A proximity switch tells a small forklift's controls that its carriage is fully down. This part holds the switch on the mast.

- The switch is M18 x 1, 40 mm long and 55 g, with two nuts 24 mm across flats and 4 mm thick.
- It points forward at the rear edge of a 10 mm thick steel lug. Its axis is 25 mm above the flat top of a cross tube 40 mm deep.
- The lug's edge is 6 mm ahead of the tube's front face. The gap to the switch is set to 5 mm and must stay adjustable.
- Another bracket stands beside it, with its side face 15 mm from the switch's axis.
- Vibration and mud; no other load.
- 120 a year.

The switch weighs next to nothing, so stiffness and room decide the shape. I use a flat plate of 4 mm S235 standing on the cross tube, laser-cut and welded along its foot.

It is 30 mm wide, which just fits beside the neighbouring bracket and gives the nuts, 27.7 mm over their corners, a full seat. The top is a half round about the switch's axis, so the plate stands 40 mm high in all.

The hole is 18.5 mm and plain. A nut on each side grips the plate, and turning both moves the switch along its thread to set the 5 mm gap. Tumbling takes the sharp edges off before welding, so no hand work is needed.

The part in CadQuery (millimetres):

```python
"""Switch bracket, drawn lying on its rear face: y is up and z forward. The origin is on the switch's axis, 25 above the foot."""

import cadquery as cq

TIE_TUBE = (40, 60, 4)
HALF_TIE_W = 1100
DOWN_SWITCH = (145, 1155)
SWITCH_BRACKET = (30, 4)
SWITCH_HOLE = 18.5
HALF_TIE_TOP = HALF_TIE_W + TIE_TUBE[1] / 2

bracket = (
    cq.Workplane("XY")
    .moveTo(SWITCH_BRACKET[0] / 2, 0)
    .threePointArc((0, SWITCH_BRACKET[0] / 2), (-SWITCH_BRACKET[0] / 2, 0))
    .vLine(HALF_TIE_TOP - DOWN_SWITCH[1])
    .hLine(SWITCH_BRACKET[0])
    .close()
    .extrude(SWITCH_BRACKET[1])
    .faces(">Z")
    .workplane(origin=(0, 0, 0))
    .hole(SWITCH_HOLE)
)

result = bracket
```
